This housing is the tilting head of a robot wrist and holds the motor that turns the tool. Origin: the tilt axis crosses the tool axis z; the tool is at negative z.

The head swings between walls 78 mm apart. Each side takes a 30 mm pivot, entering to 34 off centre: one held by six M5 and a 5 mm dowel, evenly spaced on 21, the other by four M3 at 11.5 radius. Cables go from the top into this second pivot's 14 mm bore; their connectors need an 11 mm way.

Along z: a bare 36 x 24 stator from -10 up, with plugs at its edge; rotor bearing 22 x 6 from -22; shaft seal 20 x 4 from -28; a reducer housing at -38, with a 62.6 spigot and eight M3 on 68. A motor end plate (two M2.5 on 43), a lid (six M3) and the motor's earth tab (one M3) seat at z = 28. A small witness plate, which marks the zero of the tilt, is glued to a flat at x = 37.

Peaks are 58 N m in tilt and 34 at the tool. IP54. 1,500 a year.

A bare stator needs a shell, and the head can be that shell. I cast it in A356 round a sand core in a gravity die, bore it on the lathe, mill it from both ends and both pivot sides, and paint it. Aluminium also carries the motor's heat away.

The sides are 76 mm apart, 1 mm clear of each wall. The bore is narrowest, 18.5 mm, between shaft seal and rotor bearing, and widens toward both ends, so every seat has a shoulder and can be reached by a boring bar. The stator's bore is 36.04 mm, which leaves a film for bonding.

The M5 threads are blind and their holes stop 3 mm short of the stator's bore, so they do not open into the motor.

An 11 mm hole from the top meets a 14 mm bore behind the second pivot, and the cables turn the corner there. A pocket 16 mm wide beside the stator takes its plugs and keeps 3 mm of outer wall.

CAD program (CadQuery, mm):

```python
"""Tilt housing."""

import math
import cadquery as cq

EDGE = 0.5  # lead-in on turned edges and bores
BOND = 0.04  # play for retaining compound
DRILL_POINT = 0.18  # height of a 140 degree point, in diameters
REAM_STOCK, REAM_RUN_OUT = 0.2, 1  # a reamed hole is drilled so much smaller and deeper
SCREWS = {2: (0.4, 3.8, 1.5, 2.4), 2.5: (0.45, 4.5, 2, 2.9), 3: (0.5, 5.5, 2.5, 3.4), 4: (0.7, 7, 3, 4.5), 5: (0.8, 8.5, 4, 5.5), 6: (1, 10, 5, 6.6), 8: (1.25, 13, 6, 9)}


def both(half):
    """A list of places (x, y, ...) and their mirror images across x, in order round the origin."""
    return half + [(x, -y, *rest) for x, y, *rest in half[::-1] if y]


def polar(radius, angle):
    return radius * math.cos(math.radians(angle)), radius * math.sin(math.radians(angle))


def circle_of(d, count, first=0):
    return [polar(d / 2, first + 360 * k / count) for k in range(count)]


PIVOT_BEARING = (30, 47, 12, 9)
DOWEL_IN_HOUSING = 6
THREAD = {2.5: 6.5, 3: 7, 4: 9.5, 5: 10.5}  # tapped depths
TILT_SIDE, STUB_FLOOR = 38, 34
RIM_DOWEL_AT, *RIM_SCREWS = circle_of(21, 7, 90)
RIM_DOWEL = (5, 35)
CABLE_BORE = 14
CABLE_STUB_THREAD = 9
CABLE_STUB_SCREWS = both([polar(11.5, 30), polar(11.5, 150)])
TILT_BODY = both([(26, 11.5, 4), (16.5, 23, 4.5), (-16.5, 23, 4.5), (-19.5, 11, 4)])
TILT_FOOT = -38
TILT_TOP = 28
TILT_BASE = [(0, TILT_FOOT), (37.5, TILT_FOOT), (37.5, -26), (20, -20), (0, -20)]  # radius, level
TILT_WALL, TILT_WALL_IN = [(0, 0, 34), (-27, -34, 4), (27, -34, 4)], (23.5, 30.5)  # inner face at the middle and at the edge
TILT_DISC = [(0, 31.5), (33, 31.5), (40, 35), (40, TILT_SIDE), (0, TILT_SIDE)]  # radius, level along the tilt axis
LID_SCREWS, BOX_SCREWS = both([(16.5, 23), (-16.5, 23)]), both([(26, 11.5)])
LEAD_POCKET = both([(24, 5, 3), (10, 5, 3)])
LEAD_FLOOR = 13
STATOR_SEAT = -10
FRONT_SEAT = -22
ROTOR_SEAL_SEAT = -24
STATOR = (36, 22.5, 24, 4.5, 9)  # outside, bore, stack, end winding, slots
SPLINE_D, NOSE_SPIGOT_D, NOSE_SPIGOT_END, FACE_RING = 60, 62.6, -34.5, 0.8  # the reducer housing centres the circular spline, and its spigot stands in the tilt; squeezed O-ring
TILT_BORE = (TILT_FOOT, (NOSE_SPIGOT_D, NOSE_SPIGOT_END + FACE_RING, 0.3), (SPLINE_D + 0.2, -30, 0.1), (24, -28), (20, ROTOR_SEAL_SEAT), (18.5, FRONT_SEAT), (22 + BOND / 2, -16), (34, STATOR_SEAT), (STATOR[0] + BOND, TILT_TOP))
CABLE_WAY_Y, CABLE_WAY_D, CABLE_BORE_FLOOR = 26.5, 11, 21  # the harness passes with its three small plugs on, and the phases' crimped contacts get their housing afterwards
EARTH_AT = (-7.5, 21)
EARS = 43
EAR_ANGLE = 72
SHIELD_SCREWS = circle_of(EARS, 2, EAR_ANGLE)
NOSE_SCREWS = circle_of(68, 8)
NOSE_THREAD = 9
TILT_MARK_AT = (37, 35.4)
GEAR_SIDE = "XZ"
CABLE_SIDE = cq.Plane((0, 0, 0), (1, 0, 0), (0, 1, 0))
UNDERSIDE = cq.Plane((0, 0, 0), (1, 0, 0), (0, 0, -1))


def band_arcs(circles):
    """Start, middle and end of the arc that a taut band lays on each circle, counter-clockwise."""
    leave = [math.degrees(math.atan2(b[1] - a[1], b[0] - a[0]) - math.acos((a[2] - b[2]) / math.dist(a[:2], b[:2]))) for a, b in zip(circles, circles[1:] + circles[:1])]
    arcs = []
    for k, (x, y, r) in enumerate(circles):
        wrap = (leave[k] - leave[k - 1]) % 360
        arcs.append([(x + u, y + v) for u, v in (polar(r, leave[k - 1] + share * wrap) for share in (0, 0.5, 1))])
    return arcs


def outline(circles, plane="XY", level=0):
    arcs = band_arcs(circles)
    sketch = cq.Workplane(plane).workplane(offset=level).moveTo(*arcs[-1][2])
    for start, middle, end in arcs:
        sketch = sketch.lineTo(*start).threePointArc(middle, end)
    return sketch.close()


def turned(points, plane="XZ"):
    """A solid of revolution through (radius, level), about the plane's upright axis."""
    return cq.Workplane(plane).polyline(points).close().revolve(360, (0, 0, 0), (0, 1, 0))


def contour(steps, way=1):
    """Points (radius, level) along a stepped shaft (way 1) or bore (way -1), with a lead-in on each standing edge."""
    level, *steps = steps
    radii = [None] + [step[0] / 2 for step in steps] + [None]
    points = []
    for k, (d, end, *own) in enumerate(steps):
        rises = [1 if other is None else way * (d / 2 - other) for other in (radii[k], radii[k + 2])]
        low, high = [min(*own, EDGE, rise / 2, (end - level) / 2) if rise > 0.2 else 0 for rise in rises]
        points += [(d / 2 - way * low, level), (d / 2, level + low), (d / 2, end - high), (d / 2 - way * high, end)]
        level = end
    return [p for p, q in zip(points, points[1:] + [(0, math.inf)]) if math.dist(p, q) > 1e-6]


def on(plane, level, places, hole):
    """The same hole at each place (u, v), down from a level above the plane."""
    return cq.Workplane(plane).workplane(offset=level).pushPoints(places).eachpoint(lambda loc: hole.moved(loc), True)


def stepped_hole(wall, point=0.0):
    """A hole down from the origin, by the points (radius, level) of its wall."""
    return turned([(0, 0), *wall, (0, wall[-1][1] - point)]).val()


def sink(d, depth, lead=0.0):
    """A blind hole with a lead-in at its mouth."""
    return stepped_hole([(d / 2 + lead, 0)] * bool(lead) + [(d / 2, -lead), (d / 2, -depth)])


def drill_depth(d, depth):
    return depth + 2.5 * SCREWS[d][0]


def tapped(d, depth=None):
    """A blind thread with its core hole."""
    depth, core = depth or THREAD[d], (d - SCREWS[d][0]) / 2
    return stepped_hole([(d / 2, 0), (d / 2, -depth), (core, -depth), (core, -drill_depth(d, depth))], 2 * core * DRILL_POINT)


def reamed(d, depth):
    """A blind dowel hole."""
    core = (d - REAM_STOCK) / 2
    return stepped_hole([(d / 2, 0), (d / 2, -depth), (core, -depth), (core, -depth - REAM_RUN_OUT)])


def tilt_skin():
    reach = TILT_WALL[0][2] + 1
    wall_plan = [(0, -TILT_WALL_IN[0]), (-reach, -TILT_WALL_IN[1]), (-reach, -TILT_SIDE), (reach, -TILT_SIDE), (reach, -TILT_WALL_IN[1])]
    return (
        outline(TILT_WALL, GEAR_SIDE)
        .extrude(TILT_SIDE)
        .intersect(cq.Workplane("XY").polyline(wall_plan).close().extrude(50, both=True))
        .union(turned([(r, -level) for r, level in TILT_DISC], "XY"))
        .mirror("XZ", union=True)
        .cut(cq.Workplane("XY", origin=(0, 0, TILT_FOOT)).box(100, 100, 20, centered=(True, True, False)).translate((0, 0, -20)))
        .union(turned(TILT_BASE))
        .union(outline(TILT_BODY, "XY", TILT_FOOT).extrude(TILT_TOP - TILT_FOOT))
        # the lid's seat; the far disc stands behind it
        .cut(cq.Workplane("XY").box(100, 100, 20, centered=(True, False, False)).translate((0, TILT_DISC[2][1] - 100, TILT_TOP)))
    )


tilt = (
    tilt_skin()
    .cut(turned([(0, TILT_FOOT), *contour(TILT_BORE, -1), (0, TILT_TOP)]))
    .cut(outline(LEAD_POCKET, "XY", LEAD_FLOOR).extrude(TILT_TOP))
)

bearing_seat = sink(PIVOT_BEARING[0], TILT_SIDE - STUB_FLOOR, EDGE)
tilt = (
    tilt.cut(on(GEAR_SIDE, TILT_SIDE, [(0, 0)], bearing_seat))
    .cut(on(CABLE_SIDE, TILT_SIDE, [(0, 0)], bearing_seat))
    .cut(on(GEAR_SIDE, STUB_FLOOR, RIM_SCREWS, tapped(5)))
    .cut(on(GEAR_SIDE, STUB_FLOOR, [RIM_DOWEL_AT], reamed(RIM_DOWEL[0], DOWEL_IN_HOUSING)))
    .cut(on(CABLE_SIDE, STUB_FLOOR, CABLE_STUB_SCREWS, tapped(3, CABLE_STUB_THREAD)))
    # the cables turn from the lid into the hollow pivot
    .cut(on(CABLE_SIDE, STUB_FLOOR, [(0, 0)], sink(CABLE_BORE, STUB_FLOOR - CABLE_BORE_FLOOR)))
    .cut(on("XY", TILT_TOP, [(0, CABLE_WAY_Y)], sink(CABLE_WAY_D, TILT_TOP)))
    .cut(on("XY", TILT_TOP, LID_SCREWS + BOX_SCREWS + [EARTH_AT], tapped(3)))
    .cut(on("XY", TILT_TOP, SHIELD_SCREWS, tapped(2.5)))
    .cut(on(UNDERSIDE, -TILT_FOOT, NOSE_SCREWS, tapped(3, NOSE_THREAD)))
    # flat for the witness plate
    .cut(cq.Workplane("XY").box(10, 10, 40, centered=(False, True, True)).translate((TILT_MARK_AT[0], -TILT_MARK_AT[1], 0)))
)

result = tilt
```
